We need the conductor that joins our energy meter's manganin shunt to a wire terminal, the same piece at both ends. Lengths below run from the shunt's middle, heights from its back face.

- **Shunt:** 8 x 2 mm in section, end face at 5 mm.
- **Terminal, centred at 34.5 mm:** a cage 10 mm long and 8.4 mm wide inside slips on from the outer end. An M5 screw, 4 mm across its tip, bears on the front at height 3 mm with up to 4.2 kN. The cage squeezes a stranded wire, up to 25 mm², against the back.
- **Leads, on the front:** sensing at 9 mm; board supply at 24 mm, at the supply end only.
- **Support, at 28.55 mm:** a notch 8.4 mm wide behind, a stop at height 3.2 mm in front.
- **Room:** walls 8.15 mm apart beyond 39.7 mm, end wall at 42.7 mm.

It carries 80 A continuously and 2,400 A for 10 ms. Allow 0.15 W, cold, from shunt to screw. Indoors, -25 to 55 °C; 400,000 a year.

The heat limit calls for a short, thick path, so this is a straight copper bar. Its 8 mm width nearly fills the gap between the walls, and its 3 mm thickness meets the screw. From shunt to screw, 0.0172 x 0.0295 / 24 gives 21 micro-ohms, or 0.135 W at 80 A.

It is stamped from ETP copper strip and tinned. The inner end is then ground square and bare to butt against the shunt for welding.

Two grooves, 3.8 mm long and 0.2 mm deep, lie across the back and grip the strands. They leave 23.2 mm², which carries 3.4 A/mm².

The leads are welded to 3 mm pegs, half-sheared 1 mm out of the front. Copper's resistance drifts with temperature, so the sensing peg is centred 4 mm from the weld and adds only about 3 micro-ohms at each end. The supply peg is idle at the load end, but one part then serves both ends.

The screw's tip presses with 4,200 / 12.6 = 333 MPa, so expect a dent; this is to be tested.

The model, in build123d:

```python
"""Shunt end."""

from build123d import *

DRAFT = 0.5
TERMINAL_Y = 34.5
BAR_W, BAR_T, BAR_L = 8, 3, 84.5
SHUNT_L = 10
PEG_D, PEG_H, SENSE_Y, TAP_Y = 3, 1, 9, 24  # projections that the leads are welded to
GRIP_L, GRIP_W, GRIP_DEPTH, GRIP_PITCH = 3.8, 0.6, 0.2, 5.2
CUT = Mode.SUBTRACT


def mirrored(x, y):
    """A place and its mirror images in both centre lines."""
    return sorted({(a * x, b * y) for a in (1, -1) for b in (1, -1)})


def grid(at, dx, dy, nx, ny):
    return [(at[0] + (i - (nx - 1) / 2) * dx, at[1] + (j - (ny - 1) / 2) * dy) for j in range(ny) for i in range(nx)]


def prism(outline, z0, z1, places, draft, mode):
    """Adds or cuts the outline at each place, from z0 to z1, narrowing toward z1."""
    solid = extrude(outline, abs(z1 - z0), taper=draft, mode=Mode.PRIVATE)
    with Locations(*[Location((x, y, z0), (180 * (z1 < z0), 0, 0)) for x, y in places]):
        add(solid, mode=mode)


def block(w, l, z0, z1, places=((0, 0),), r=0, draft=DRAFT, mode=Mode.ADD):
    with BuildSketch() as outline:
        RectangleRounded(w, l, r) if r else Rectangle(w, l)
    prism(outline.sketch, z0, z1, places, draft, mode)


def post(d, z0, z1, places=((0, 0),), draft=DRAFT, mode=Mode.ADD):
    with BuildSketch() as outline:
        Circle(d / 2)
    prism(outline.sketch, z0, z1, places, draft, mode)


def grooves(start):
    return [(x, y) for tongue in mirrored(0, TERMINAL_Y) for x, y in grid(tongue, 0, GRIP_PITCH, 1, 2) if y > start]


start = SHUNT_L / 2
end = BAR_L / 2
pegs = [SENSE_Y, TAP_Y]

with BuildPart() as part:
    block(BAR_W, end - start, 0, BAR_T, [(0, (start + end) / 2)], draft=0)
    post(PEG_D, BAR_T, BAR_T + PEG_H, [(0, y) for y in pegs], draft=0)
    post(PEG_D, 0, PEG_H, [(0, y) for y in pegs], draft=0, mode=CUT)
    block(GRIP_L, GRIP_W, 0, GRIP_DEPTH, grooves(start), draft=0, mode=CUT)

result = part.part
```
